Operators change a 500 g solder reel by hand, often in gloves. The reel's plastic hub turns on an axle, and the axle drops from above into two open slots in a sheet bracket. Please design the axle.

Measured from the reel's middle:
- Bracket cheeks lie from 30 to 33 mm on each side. Their slots are 6.3 mm wide.
- The hub is 58.4 mm long with a 6.2 mm bore. The reel's own bore is 19 mm, and the hub must push through it with the axle in place, so nothing on the axle may be larger than that.
- There is free room up to 45 mm on each side.

The axle mustn't wander sideways out of the slots, and it needs something to hold it by. Wire pull and reel together come to about 10 N. One per robot, 300 robots a year.

Hub and slots both call for 6 mm, so the axle is bright 303 bar used at its drawn size. Only the ends and two grooves are turned, and stainless needs no coating that would wear in the hub.

Strength doesn't matter here: 10 N in the middle of a 63 mm span gives 158 N mm, or about 7 MPa.

The grooves keep it in place. They are 5 mm in diameter and 0.75 mm wide, and start 33.4 mm from the middle. A standard retaining clip in each runs just outside a cheek with 0.4 mm of play, so the axle still drops in freely. Such clips are 11 mm across and pass through the reel's bore with the hub.

At 80 mm overall, nearly 6 mm of bar stands beyond each clip for the fingers. The ends have 0.5 mm chamfers.

CAD program (build123d, mm):

```python
"""Spool axle."""

from build123d import *

SPOOL_HALF = 33


def lathe(*profile, mode=Mode.ADD):
    """Revolves (diameter, z) points about the z axis."""
    with BuildSketch(Plane.XZ) as sketch:
        Polygon(*[(d / 2, z) for d, z in profile], align=None)
    revolve(sketch.sketch, Axis.Z, mode=mode)


AXLE_GROOVE = SPOOL_HALF + 0.4

half = [(6, AXLE_GROOVE), (5, AXLE_GROOVE), (5, AXLE_GROOVE + 0.75), (6, AXLE_GROOVE + 0.75), (6, 39.5), (5, 40), (0, 40)]  # grooves for DIN 6799 5
with BuildPart() as axle:
    lathe(*[(d, -z) for d, z in half[::-1]], *half)

result = axle.part
```
